Two status lights must show separately at the left end of a drive caddy's handle, and this part takes them the last stretch.

Datum: the inner surface of the handle's face, midway between its two windows; x runs back, y left, z up. The face is 1.6 mm thick. Each window is 2.2 mm wide and 5.3 mm high, centred at z ±3.45. A plastic stud, 1.5 mm in diameter, rises from the face at y −1.8 and can be melted over. The face is also open for the latch from y −12.6 to −3.6, and that opening must stay clear. The chamber is 12.4 mm high, and a rib 1.3 mm thick runs back along mid height from y −0.2 outward.

The light arrives from two round bars, 2 mm in diameter, ending at x 16.6, y −0.1 and z ±2.65. They stay on the frame when the handle swings away, and the handle can press 1 mm closer to them than its rest. The lights should look even from the front. Yearly need: 100,000.

Light has to cross 15 mm of handle without touching the bars, so each window gets its own stem, moulded in one piece from frosted polycarbonate that spreads the light.

The stems are 2 mm wide and 2.6 mm high at the root, slightly taller than the bars they face. They end at x 14.8. That leaves 1.8 mm at rest and 0.8 mm when the handle is pressed home.

The window blocks are 0.1 mm smaller than their openings on every side and as deep as the face, so they finish flush.

A 1.2 mm flange behind the face joins the two halves. A slot 1.8 mm high, open at the outer side, takes the stud and the rib. Only a narrow bridge at the inner side then connects the two lights, which limits the leak from one to the other. The mould is gated on the flange's edge.

CAD program (FreeCAD, mm):

```python
"""Lens."""

import math

import FreeCAD as App
import Part
from FreeCAD import Vector

DRAFT = 0.6
FACE_T = 1.6
LATCH_WINDOW = 33
LENS_Y, LENS_Z, LENS = 36.6, 3.45, (2.2, 5.3)
LENS_PLAY = 0.2
FLANGE_T = 1.2
STUD_Y = 34.8
STEM = (14.8, 2.6)
PIPE_Z = (0.7, 6)
PIPE_DROP = 3.35
LIGHT_Z = [z - PIPE_DROP for z in PIPE_Z]


width, height = (size - LENS_PLAY for size in LENS)
lens = [
    Part.makeBox(FACE_T, width, height, Vector(-FACE_T, -width / 2, z - height / 2))
    for z in (LENS_Z, -LENS_Z)
]

# Flange; its slot takes the lever's stud and parts the two lights
flange_y = LATCH_WINDOW + 0.05 - LENS_Y, width / 2
slot_width = 2 * LENS_Z - height
slot_end = STUD_Y - LENS_Y
slot = Part.makeBox(
    FLANGE_T, -2 * slot_end, slot_width, Vector(0, slot_end, -slot_width / 2)
).fuse(
    Part.makeCylinder(
        slot_width / 2, FLANGE_T, Vector(0, slot_end, 0), Vector(1, 0, 0)
    )
)
flange_height = 2 * LENS_Z + height
flange = Part.makeBox(
    FLANGE_T,
    flange_y[1] - flange_y[0],
    flange_height,
    Vector(0, flange_y[0], -flange_height / 2),
).cut(slot)

# Stems that take the light from the pipes when the lever is shut
inset = (STEM[0] - FLANGE_T) * math.tan(math.radians(DRAFT))
stems = []
for z in LIGHT_Z:
    z_min, z_max = z - STEM[1] / 2, z + STEM[1] / 2
    # The wedge narrows along y, so it is turned to point along x
    stem = Part.makeWedge(
        -width / 2, FLANGE_T, z_min, z_min + inset, -width / 2 + inset,
        width / 2, STEM[0], z_max, z_max - inset, width / 2 - inset,
    )
    stems.append(stem.rotated(Vector(0, 0, 0), Vector(0, 0, 1), -90))

result = flange.multiFuse(lens + stems).removeSplitter()
Part.show(result)
```
